- Stands on the pan servo in a robot's neck and carries the tilt servo, with a camera head of about 0.2 kg.
- Five pieces a year.
- Pan horn, the datum: Ø22, face up, eight M2 threads on Ø16, hub Ø8 and 2 high.
- Tilt axis: level and sideways, 30 mm above that face and crossing the pan axis.
- Tilt servo: horn and idler with the same thread pattern and hub, faces 41 apart. With the head level its flanges reach 17.8 below the axis as far as 32 behind it, then taper to 11.5 below at their end, 38.6 behind.
- The head turns from 30° up to 90° down. It arrives complete, with its servo.
- Each servo stalls at 2.3 N m.

Looking up 30° brings the tilt servo's flange close to the pan horn: 11.5 mm behind the pan axis it passes only 2.8 mm above the horn's face. The base must therefore be thin and short. I bend the bracket from 2 mm aluminium, 23 mm wide, which leaves 0.8 mm there.

It is a plain U with legs 41 mm apart inside, so that they lie on the tilt servo's horn and idler and share the head's weight. The legs end 3.5 mm above the tilt axis and cover half of each disc. Their notches are open at the top, so the complete head drops in from above, and five M2 screws a side hold it.

The base has a hole for the horn's hub and all eight screw holes. Four screws are enough. The holes are 2.2 mm for M2. Their 0.1 mm a side would still let the camera's aim slip by 0.7° either way, so the screws must be tight and hold by friction: at stall that takes 2300 / (4 x 8 x 0.15) = 480 N from each, little over a third of the yield load of an M2 screw of class 8.8.

The model, in OpenSCAD:

```openscad
// Neck bracket.

$fn = 96;
eps = 0.01;

NECK_RISE = 30;  // tilt axis above the pan horn

// MX-28 servo
FACE = 20.5;
HUB = 8;
CIRCLE = 16;

CLOSE_HOLE = 2.2;
PLAY = 0.3;  // a side, round the hub of a horn or idler
SHEET = 2;
STRAP = 23;  // width of the U brackets
FORK_TIP = 3.5;  // how far a fork arm reaches past the axis

ALL_EIGHT = [0:45:315];
FORK_HOLES = [180:45:360];

// Close clearance holes; the tightened screws carry the horn's torque by friction.
module disc_holes(angles = ALL_EIGHT) {
    for (a = angles)
        rotate(a) translate([CIRCLE / 2, 0]) circle(d = CLOSE_HOLE);
}

// Lets the hub of a horn or idler slide in from +v, through a flared mouth.
module hub_slot(length) {
    r = HUB / 2 + PLAY;
    circle(r);
    polygon([
        [r, 0], [r, length - 1], [r + 1, length], [r + 1, length + 1],
        [-r - 1, length + 1], [-r - 1, length], [-r, length - 1], [-r, 0]
    ]);
}

// Notch and five holes of a fork arm that comes from -v and covers half the disc.
module fork_cuts() {
    hub_slot(FORK_TIP);
    disc_holes(FORK_HOLES);
}

// A rectangle from low to high with its two lower corners rounded.
module trough(half, low, high, r) {
    hull() {
        for (s = [-1, 1])
            translate([s * (half - r), low + r]) circle(r);
        translate([-half, high - 1]) square([2 * half, 1]);
    }
}

// A U of sheet along x: its base on z = 0, its legs outside y = +-half and as high as legs.
module channel(half, legs, t, length) {
    rotate([90, 0, 90])
        linear_extrude(length, center = true)
            difference() {
                trough(half + t, 0, legs, 2 * t);
                trough(half, t, legs + 1, t);
            }
}

module horn_seat(t) {
    translate([0, 0, -eps])
        linear_extrude(t + 2 * eps) {
            circle(d = HUB + 2 * PLAY);
            disc_holes();
        }
}

module strap_end(rise) {
    r = 2;
    hull() {
        translate([-STRAP / 2, -1]) square([STRAP, 1]);
        for (s = [-1, 1])
            translate([s * (STRAP / 2 - r), rise + FORK_TIP - r]) circle(r);
    }
}

difference() {
    intersection() {
        channel(FACE, 2 * NECK_RISE, SHEET, STRAP);
        rotate([90, 0, 0])
            linear_extrude(4 * FACE, center = true) strap_end(NECK_RISE);
    }
    translate([0, 0, NECK_RISE])
        rotate([90, 0, 0])
            linear_extrude(4 * FACE, center = true) fork_cuts();
    horn_seat(SHEET);
}
```
